A phone holder has two sprung jaws that must open equally, so that any phone sits in the middle. This part links them. Datum: its pivot, z up from the holder's joint face, y along the jaws' travel.

- Pivot post: 2.4 mm in diameter, up to z 1.2.
- Each jaw is a sheet from z -1.7 to -0.2 with a slot 2.5 wide along x, on opposite sides of the pivot. The slots let a pin's centre run from 8.04 to 10.5 mm out.
- From level, the right jaw moves from -6.5 (shut) to +6.75 mm in y; the left moves oppositely.
- Two springs, 4.5 in diameter, lie on x = 0 and rise to z 1.3. Shut, they begin only 2.9 mm from the pivot.
- Room above the joint: 1.45 high, radius 13.4.
- Pulling one jaw fully open puts 20.5 N on each pin and 41 N on the pivot.
- 300,000 a year.

A straight bar is the obvious shape, but it fails when shut. It would then lie at 38°, and with a width of 4.2 mm its edge would reach 4.4 mm from the pivot beside the springs, which begin at 2.9. So I crank it: the middle part is turned 24° back, lies at only 14° when shut, and reaches 2.7 mm.

The pins are 10.5 mm out and 2.4 in diameter, long enough to pass through the whole thickness of the jaws. The bar is 1.2 mm thick, which leaves 0.25 above it.

At full opening the lever is 8.04 mm, so the section at the 2.5 mm bore sees 165 N mm, about 59 MPa. That is too near the yield of acetal. Zinc takes it easily, and die casting forms pins, bar and bore in one shot, followed by tumbling to clean the edges.

CAD program (CadQuery, mm):

```python
"""Rocker. Its two pins run in the slots of the jaws' arms, so that the jaws open alike and centre the phone; it is cranked to pass the springs.

The pivot is at x = y = 0, but z 0 lies 6.2 mm below the joint face, which is at CLAMP_SPLIT."""

from math import atan2, degrees, hypot
import cadquery as cq

CLAMP_SPLIT = 6.2
JAW_Z = 4.5
ROCKER_R = 10.5
ROCKER_W = 4.2
ROCKER_T = 1.2
POST_D = 2.4

rocker = cq.Workplane("XY")
corners = [(-ROCKER_R, 0), (-4.5, -2), (4.5, 2), (ROCKER_R, 0)]
for (x0, y0), (x1, y1) in zip(corners, corners[1:]):
    dx, dy = x1 - x0, y1 - y0
    rocker = rocker.union(
        cq.Workplane("XY", origin=(0, 0, CLAMP_SPLIT))
        .center((x0 + x1) / 2, (y0 + y1) / 2)
        .slot2D(hypot(dx, dy) + ROCKER_W, ROCKER_W, degrees(atan2(dy, dx)))
        .extrude(ROCKER_T)
    )

rocker = rocker.faces(">Z").workplane(origin=(0, 0, 0)).hole(POST_D + 0.1)

pins = (
    cq.Workplane("XY", origin=(0, 0, CLAMP_SPLIT))
    .pushPoints([(-ROCKER_R, 0), (ROCKER_R, 0)])
    .circle(POST_D / 2)
    .extrude(JAW_Z - CLAMP_SPLIT)
)

result = rocker.union(pins)
```
